A lamp tower of about 8 kg is lowered by hand onto a steel flange, and two electrical connectors mate blind as it lands. Two pins on the flange must bring the tower into line first. Design the pin; 600 a year.

Heights count from the flange's top face. The flange is 3 mm thick, with an 8.15 mm hole for each pin. The tower's foot plate is 6 mm thick and has a 10.4 mm hole over each. The connectors begin to meet when the plate's underside is still 14 mm up. People can aim the tower to within about 3 mm. At worst its whole weight, 80 N, leans sideways on the tip of one pin. Dry indoor use.

The pin has to finish its work before the plate is down to 14 mm. I make it 30 mm high with a 10 mm long nose, so its full 10 mm diameter begins at 20 mm, 6 mm before the connectors meet. The nose ends at 4 mm diameter; in a 10.4 mm hole it catches an error of 3.2 mm. Once home, the pin has 0.4 mm of play.

An 8 mm spigot, 3 mm long, fills the flange's hole and ends flush below, where it can be welded. The shoulder sets the pin upright. The spigot is the weakest section: 80 N x 30 mm / 50 mm³ = 48 MPa, low for S235, which also welds well. The shape is round throughout, so it is turned from bar in one chucking, and the parting tool cuts the spigot.

The model, in CadQuery:

```python
"""Guide pin. Two of them place the tower before its plugs reach their sockets."""

import cadquery as cq

FLOOR_T = 3
GUIDE_D = 10
GUIDE_L = 30
GUIDE_NOSE = (4, 10)
GUIDE_SPIGOT = 8

tip, nose = GUIDE_NOSE
result = (
    cq.Workplane("XZ")
    .moveTo(0, -FLOOR_T)
    .lineTo(GUIDE_SPIGOT / 2, -FLOOR_T)
    .lineTo(GUIDE_SPIGOT / 2, 0)
    .lineTo(GUIDE_D / 2, 0)
    .lineTo(GUIDE_D / 2, GUIDE_L - nose)
    .lineTo(tip / 2, GUIDE_L)
    .lineTo(0, GUIDE_L)
    .close()
    .revolve(360, (0, 0, 0), (0, 1, 0))
)
```
